Water at 50 m must not enter a thruster's aluminium pod where its power cable does, whether round the jacket or along the cores. The cable is 7 mm thick with three 2 mm cores; the pod's port has a flat 14.4 mm seat and, measured inward from it, an 11.2 mm counterbore to 2.2 mm and an M10 x 1 thread to 8.6 mm. The fitting has to slide down the cable before it is screwed in and sealed to it, and 1,000 are needed a year for use in salt water.

I turn it from 6061-T6 and anodise it, the same metal as the pod, so the two do not corrode each other. An 8.8 mm neck in the 11.2 mm counterbore leaves 1.2 mm for a 1.5 mm O-ring, squeezed 20%. A 14 mm head seats on the port's face, and two flats 12 mm apart take a spanner.

The bore is 7.2 mm, so the fitting slides down the cable. Above it is a cup 9.4 mm wide and 14 mm deep. An O-ring round the cable closes the cup's floor, and epoxy fills the rest, 12.5 mm deep. That depth leaves room to strip a short band of jacket inside the resin, which then grips each core and stops water creeping along it.

The wall at the neck is only 0.8 mm, so the cable should not be used as a handle.

CAD program (FreeCAD, mm):

```python
"""Penetrator. The face that seats on the pod's port is z = 0, and z points out of the pod"""

import math
import FreeCAD as App
import Part
from FreeCAD import Vector

edge_break = 0.2
lead_in, small_lead_in = 0.5, 0.3
entry_thread_d = 10
entry_l = 6.5
port_depth = 2.2
neck_d = 8.8
gland_d, gland_l, gland_bore, gland_af, gland_flat_l = 14, 16, 7.2, 12, 6
cup_d, cup_depth = 9.4, 14


def chamfered(corners):
    """The outline with each chamfer as two plain corners."""
    out = []
    for k, (x, d, chamfer) in enumerate(corners):
        if not chamfer:
            out.append((x, d))
            continue
        for qx, qd, _ in (corners[k - 1], corners[(k + 1) % len(corners)]):
            share = chamfer / math.hypot(qx - x, (qd - d) / 2)
            out.append((x + share * (qx - x), d + share * (qd - d)))
    return out


def half_section(corners):
    """The face of a turned piece, with its stations along z."""
    points = [Vector(d / 2, 0, x) for x, d in chamfered(corners)]
    return Part.Face(Part.makePolygon(points + points[:1]))


# Corners are (station, diameter, chamfer)
GLAND_OUTSIDE = [
    (-entry_l, entry_thread_d, 0.7),
    (-port_depth, entry_thread_d, 0),
    (-port_depth, neck_d, 0),
    (0, neck_d, 0),
    (0, gland_d, edge_break),
    (gland_l, gland_d, lead_in),
]
cup_floor = gland_l - cup_depth
GLAND_BORE = [
    (gland_l, cup_d, small_lead_in),
    (cup_floor, cup_d, 0),
    (cup_floor, gland_bore, 0),
    (-entry_l, gland_bore, lead_in),
]

gland = half_section(GLAND_OUTSIDE + GLAND_BORE).revolve(Vector(0, 0, 0), Vector(0, 0, 1), 360)
for x in (gland_af / 2, -gland_af / 2 - gland_d):
    gland = gland.cut(Part.makeBox(gland_d, gland_d, gland_flat_l, Vector(x, -gland_d / 2, gland_l - gland_flat_l)))

result = gland
Part.show(result)
```
